We need the sheet for the outer ring of a servo motor's stator, which closes the magnetic circuit behind the teeth. All radii are from the motor's axis. Twelve teeth, 5.4 mm wide and 30° apart, end at radius 32.5 mm. Each carries a dovetail 2 mm long, 4 mm wide at the neck and 5.1 mm at the tip. Flat-faced coil formers, 16.2 mm wide, reach out to radius 32.2 mm on every tooth. Slot liners 0.15 mm thick are folded round their outer faces, which brings them to radius 32.35 mm and a width of 17 mm. The finished ring slides over all this lengthwise, and resin fills the gaps. An aluminium housing bored to 75 mm then grips the ring with 0.1 mm of interference, after the stack has been ground. The stack is 55 mm high and passes on 7.5 N m at peak. The field alternates at up to 560 Hz. We build 30,000 motors a year.

At 560 Hz a solid ring would heat up from eddy currents, so it is built from 0.35 mm electrical steel M270-35A with insulating bonding varnish. Stamping is the only sensible process for millions of sheets. Opening and rim are cut in one stroke, so that they run true to each other.

The outside is 75.1 mm, which gives the housing its 0.1 mm. The punch errs up to 0.09 mm large, and grinding takes that off.

The opening has twelve flats at radius 32.54 mm to clear the flat coil formers and, by 0.19 mm, the liners on them. Between the flats its corners are cut off, and there it passes the liners' rounded folds by about 0.15 mm. Each dovetail slot has 0.04 mm of play in depth and about 0.04 mm at each flank, enough for the stack to slide on and for resin to enter.

Roughly half of a tooth's flux turns each way, which needs about 2.7 mm of ring. The least left behind a dovetail is 2.9 mm. Corners are rounded by 0.25 mm for the punch.

The model, in build123d:

```python
"""Yoke lamination."""

from functools import cache
from math import cos, radians, sin, tan
from build123d import *

TEETH = 12
SHEET = 0.35
PUNCH_R = 0.25
STATOR_OD = 75
YOKE_IN = 32.5
SHRINK = 0.1
TAIL_NECK, TAIL_W, TAIL_L, TAIL_PLAY = 4, 5.1, 2, 0.04  # dovetail between tooth and yoke: a slip fit, filled with epoxy


def polar(r, angle):
    return r * cos(radians(angle)), r * sin(radians(angle))


def turned(point, angle):
    c, s = polar(1, angle)
    return point[0] * c - point[1] * s, point[0] * s + point[1] * c


def all_round(points, count):
    """A half sector about +X, given outward to its border, mirrored and repeated."""
    sector = [*[(x, -y) for x, y in reversed(points)], *points]
    return [turned(p, k * 360 / count) for k in range(count) for p in sector]


def lamination(outline, outside=None, holes=()):
    """One sheet of a core. With an outside diameter the outline is its opening. holes: (d, place)."""
    with BuildSketch() as punched:
        Polygon(*outline, align=None)
        fillet(punched.vertices(), PUNCH_R)
    with BuildPart() as sheet:
        with BuildSketch():
            if outside:
                Circle(outside / 2)
            add(punched.sketch, mode=Mode.SUBTRACT if outside else Mode.ADD)
            for d, place in holes:
                with Locations(place):
                    Circle(d / 2, mode=Mode.SUBTRACT)
        extrude(amount=SHEET)
    return sheet.part


SLOT_ANGLE = 180 / TEETH
YOKE_FACE, TAIL_SIDE_PLAY = YOKE_IN + TAIL_PLAY, TAIL_PLAY * 1.3
YOKE_OUTLINE = all_round([(YOKE_FACE + TAIL_L, TAIL_W / 2 + TAIL_SIDE_PLAY), (YOKE_FACE, TAIL_NECK / 2 + TAIL_SIDE_PLAY), (YOKE_FACE, YOKE_IN * tan(radians(SLOT_ANGLE)) - 0.6)], TEETH)


@cache
def make_yoke_lamination():
    return lamination(YOKE_OUTLINE, outside=STATOR_OD + SHRINK)


result = make_yoke_lamination()
```
